Four mains fuses sit behind a window 88 × 50 mm in a 19 inch rack front, their caps 8 mm behind its face, and a cover is needed that keeps fingers out and comes off only with a tool. The front fills a place 106.7 mm wide and 128.4 mm high; from that place's lower left corner the window's middle is at (53.3, 66), and four standoffs with M2.5 threads end flush with the face at x = 7 and 100, y = 28 and 103. A handle takes up everything below y = 21.5, and the front's own screw heads begin at y = 122.9. The rack is built 25 times a year for dry indoor use.

Nothing loads this cover but a finger, so a flat sheet will do. I cut it by laser from 1.5 mm 5052 aluminium and anodise it. The standoffs end flush with the front, so the plate lies flat on the face and leaves no slot at its edge.

It measures 102 × 96 mm, centred across the front, and reaches from y = 22.5 to 118.5. That is 1 mm above the handle and 4 mm below the screw heads, and it laps the window by 7 mm at each side and far more above and below. With the caps 8 mm behind the face, a plate pressed inward by hand stays well away from them.

Four holes of 2.9 mm take M2.5 screws, so the fuses can't be reached without a screwdriver. The corners are rounded to 3 mm, since hands pass here to reach the handle.

The cover is metal that hands touch in front of mains wiring, and its anodising insulates it from plain screws, which would leave it without a sure earth. So each screw has a toothed lock washer under its head, which cuts through to bare metal and bonds the plate to the standoffs and the front. The washers must go back with the screws whenever a fuse has been changed. The front is anodised too, and its own plain screws don't surely earth it, so I ask its designer for a green-yellow lead of 1.5 mm² from bare metal on its back to the rack's earth terminal. From the cover to that terminal I allow 0.1 ohm at most, to be measured on each rack before mains is put on.

The model, in OpenSCAD:

```openscad
// Fuse plate.

$fn = 96;

CLEAR_2_5 = 2.9;
HP = 5.08;
FUSE_FRONT_HP = 21;
FUSE_POSTS = [for (x = [7, 100], z = [28, 103]) [x, z]];
FUSE_PLATE_W = 102;
FUSE_PLATE_H = 96;
FUSE_PLATE_Z = 70.5;
FUSE_PLATE_T = 1.5;
CORNER_R = 3;
eps = 0.01;

module bore(d, z0, z1, at = [[0, 0]]) {
    for (p = at)
        translate([p[0], p[1], z0 - eps])
            cylinder(d = d, h = z1 - z0 + 2 * eps);
}

// A box about the middle, with corners of radius r.
module block(w, h, z0, z1, r) {
    translate([0, 0, z0])
        linear_extrude(z1 - z0)
            offset(r = r)
                square([w - 2 * r, h - 2 * r], center = true);
}

difference() {
    translate([FUSE_FRONT_HP * HP / 2, FUSE_PLATE_Z, 0])
        block(FUSE_PLATE_W, FUSE_PLATE_H, 0, FUSE_PLATE_T, r = CORNER_R);
    // A toothed lock washer under each screw's head cuts the anodising and earths the plate.
    bore(CLEAR_2_5, 0, FUSE_PLATE_T, FUSE_POSTS);
}
```
